- In the linkage that tilts a rock breaker's hammer, a pair of these swings with a pin that turns in a bushed boss on the arm. The pair guides a second pin, which the tilt cylinder pushes.
- The pins are 55 mm in diameter, less 0.08 mm for play, and 345 mm apart.
- The bosses between the pair span 175 mm over their outer faces, and thin shims take up the side play. The pair's inner faces stand 180 mm apart.
- Each pin has a flag that an M12 bolt locks to the link, 80 mm from the pin toward the other one. The bolt reaches 18 mm into it.
- The cylinder can put about 87 kN along the pair at peak.
- Stones and dust fall on it all day.
- 120 are made each year.

The load runs straight from pin to pin, so a flat bar with round ends is enough. Each link carries about 44 kN.

In 20 mm S355 the pin bears 44,000 / (55 × 20) = 40 MPa. Ends of 50 mm radius leave 2 × 22.5 mm of steel beside the bore, which gives 44,000 / 900 = 49 MPa. Both are far below yield, which suits a part that is hit by rock.

The thickness also suits the flags' bolts: they find 18 mm of thread in the tapped M12 holes and do not stand out behind. The link is the same from both ends and both faces, so one piece serves left and right. It is laser-cut in one outline, with no welding. The two pin holes are cut about 3 mm small and then bored to 55 mm, because a laser's hole in 20 mm plate is too rough and tapered for a pin with 0.08 mm of play.

CAD program (CadQuery, mm):

```python
"""Side link."""

import cadquery as cq

PIN = 55
LINK_T = 20
FLAG_ARM = 80
CRANK_L = 345
LINK_END_R = 50

CRANK_PINS, CRANK_TAPS = [(0, 0), (CRANK_L, 0)], [(FLAG_ARM, 0), (CRANK_L - FLAG_ARM, 0)]

link = (
    cq.Workplane("XY")
    .pushPoints([(CRANK_L / 2, 0)])
    .slot2D(CRANK_L + 2 * LINK_END_R, 2 * LINK_END_R)
    .extrude(LINK_T)
    .faces(">Z")
    .workplane(origin=(0, 0, 0))
    .pushPoints(CRANK_PINS)
    .hole(PIN)
    .faces(">Z")
    .workplane(origin=(0, 0, 0))
    .pushPoints(CRANK_TAPS)
    .hole(12)
)

result = link
```
